- Seals the flange of a shaft seal cartridge to a vessel pad.
- The flange has a spigot of 203.88 that enters the pad's register. Round the spigot, in the flange face, runs a groove 2.6 deep that ends at 216 across.
- Flange and pad meet metal to metal, so the groove's depth is all the height left when bolted.
- The gasket must stay on the spigot by itself while the cartridge is lowered from above.
- Vacuum to 3.5 bar; nitrogen and solvent vapour, -10 to 135 °C.
- One for each cartridge, 120 a year.

Unknown solvents at 135 °C point to PTFE. Its weakness is creep, and here the groove, the spigot and the pad shut it in on all sides.

A thickness of 3 in a groove of 2.6 gives a squeeze of 13%. The section must also fit when pressed: 4.95 × 3 = 14.9 mm² in a groove of 6.06 × 2.6 = 15.8 mm², so it is 94% full. It has little room to flow, yet does not hold the flanges apart.

The bore of 203.6 is 0.28 under the spigot, so the ring clings while the cartridge hangs from the hoist. The outside of 213.5 leaves room in the groove for the ring to spread.

A plain rectangular section can be turned and parted from sintered tube with no tooling.

The part in FreeCAD (millimetres):

```python
"""Gasket."""

import FreeCAD as App
import Part
from FreeCAD import Vector

GASKET_BORE, GASKET_D, GASKET_T = 203.6, 213.5, 3  # clings to the spigot

outside = Part.makeCylinder(GASKET_D / 2, GASKET_T)
bore = Part.makeCylinder(GASKET_BORE / 2, GASKET_T + 2, Vector(0, 0, -1))
gasket = outside.cut(bore)

result = gasket
Part.show(result)
```
